A robot's hand picks up and puts back two door-opening tools here. Sizes count from the midpoint of two M6 threads in the deck, which lie 28 mm apart across the robot.

- Deck: flat, ending 45 mm ahead.
- Key tool: hangs 205 mm ahead and 136 mm up, by a 17 mm collar on a 12 mm stem. It lifts out upward.
- Door tool: hangs 147 mm ahead at the same height. Its flat shank is 12.7 mm thick and widens from 25 mm just under the head to 34 mm at its lower end. The round head is 54 mm across and 34 mm thick. The tool weighs 0.6 kg. It leaves sideways, toward the robot's middle.
- The tools must not jump out on stairs.
- Worst load: the arm pressing down with 180 N at the key tool.
- One a year.

Both tools hang well ahead of the deck's edge, so a Z-shaped bracket suits: foot on the deck, upright, then a shelf reaching forward. It is one strip of 6.35 mm 5052-H32, 64 mm wide, laser-cut flat and bent twice. This alloy bends without cracking at the 10 mm inside radius used.

The key tool drops into a 12.6 mm hole. The door tool's shank enters through a 13.5 mm throat from the side, into a 35 × 28 mm window. There its round head sinks about 3.5 mm below the surface, so the tool must be lifted before it can slide out.

That alone is too little for stairs: a jolt that throws the tool up at 0.26 m/s, the speed of a 3.5 mm fall, lifts it clear of its seat. So a sprung finger under the shelf closes the throat behind the shank. It belongs to a flat catch, a piece of its own milled from 10 mm acetal, which two M4 × 16 screws hold from below in threads ahead of the window. The finger runs beside the throat's front edge. It is 4 mm thick and 40 mm long from its root to the tip of its nose, which lies 19 mm from the window's middle and leaves 9.5 mm of the throat open.

To get out, the 12.7 mm shank must push the finger 3.2 mm aside. Pushed straight, it would press back with 3 × 2800 MPa × 53 mm⁴ / (40 mm)³ × 3.2 mm = 22 N; the shank's pull on the nose helps to bend it and leaves about 15 N. The nose's inner flank, at 60° to the throat, and friction of 0.2 turn these into about 44 N along the throat. That is over seven times the tool's weight and well within the arm's strength. The outer flank, at 30°, lets the tool in with less. The acetal sees under 40 MPa and yields at about 60 MPa. Upward the tool can't leave either: the handle below its shank is 46 mm across, too wide for the window. The model below has the catch's two threads, but the catch itself is still to be drawn, and the holder mustn't go on stairs without it.

That throat cuts one side of the shelf, and only 18 mm of width carries load past the window. With 180 N pressing 75 mm further out, the bending stress is 13.6 N m / (18 × 6.35² / 6) = 112 MPa. The load also lies 23 mm beside the middle of that strip and twists it with 4.1 N m, which adds 22 MPa of shear. Together that makes √(112² + 3 × 22²) = 118 MPa. The alloy yields at 160 MPa or more and stands that, and the bends see less.

CAD program (CadQuery, mm):

```python
"""Tool holder. x runs ahead and z up; the midpoint of the deck's two threads lies at x = 360, y = 0, z = 323."""

import cadquery as cq

QUARTER_INCH = 6.35
DECK_Z = 323
HOLDER_X, HOLDER_Z, KEY_X = 400, 459, 565
HOLDER_W, HOLDER_BEND, HOLDER_FOOT = 64, 10, 360
FORK_X, FORK_THROAT, FORK_SEAT = KEY_X - 58, 13.5, (35, 28)  # where the door tool hangs by its head
HOLDER_SCREWS = [(HOLDER_FOOT, y) for y in (-14, 14)]
CATCH_SCREWS = [(FORK_X + 28, y) for y in (6, 26)]  # M4, for the acetal catch that closes the throat from under the shelf
M6_CLEARANCE = 6.6

FOOT_TOP = DECK_Z + QUARTER_INCH
SHELF_UNDERSIDE = HOLDER_Z - QUARTER_INCH
WALL_BACK = HOLDER_X - QUARTER_INCH

HOLDER = [
    (HOLDER_FOOT - 14, DECK_Z),
    (HOLDER_X, DECK_Z),
    (HOLDER_X, SHELF_UNDERSIDE),
    (KEY_X + 16, SHELF_UNDERSIDE),
    (KEY_X + 16, HOLDER_Z),
    (WALL_BACK, HOLDER_Z),
    (WALL_BACK, FOOT_TOP),
    (HOLDER_FOOT - 14, FOOT_TOP),
]


def edge_at(x, z):
    return cq.selectors.NearestToPointSelector((x, 0, z))


# bent sheet: foot, wall and shelf
holder = (
    cq.Workplane("XZ")
    .polyline(HOLDER)
    .close()
    .extrude(HOLDER_W / 2, both=True)
    .edges(edge_at(WALL_BACK, FOOT_TOP) + edge_at(HOLDER_X, SHELF_UNDERSIDE))
    .fillet(HOLDER_BEND)
    .edges(edge_at(HOLDER_X, DECK_Z) + edge_at(WALL_BACK, HOLDER_Z))
    .fillet(HOLDER_BEND + QUARTER_INCH)
)

# screw holes in the foot, key and catch holes in the shelf
holder = (
    holder.copyWorkplane(cq.Workplane("XY", origin=(0, 0, FOOT_TOP)))
    .pushPoints(HOLDER_SCREWS)
    .hole(M6_CLEARANCE, QUARTER_INCH)
    .copyWorkplane(cq.Workplane("XY", origin=(0, 0, HOLDER_Z)))
    .pushPoints([(KEY_X, 0)])
    .hole(12.6, QUARTER_INCH)
    .copyWorkplane(cq.Workplane("XY", origin=(0, 0, HOLDER_Z)))
    .pushPoints(CATCH_SCREWS)
    .hole(4, QUARTER_INCH)
)

# fork: a seat for the tool's head and a throat open to the side
seat = (
    cq.Workplane("XY", origin=(FORK_X, 0, SHELF_UNDERSIDE))
    .box(*FORK_SEAT, QUARTER_INCH, centered=(True, True, False))
    .edges("|Z")
    .fillet(2)
)
throat = cq.Workplane("XY", origin=(FORK_X, -HOLDER_W, SHELF_UNDERSIDE)).box(
    FORK_THROAT, HOLDER_W, QUARTER_INCH, centered=(True, False, False)
)

result = holder.cut(seat).cut(throat)
```
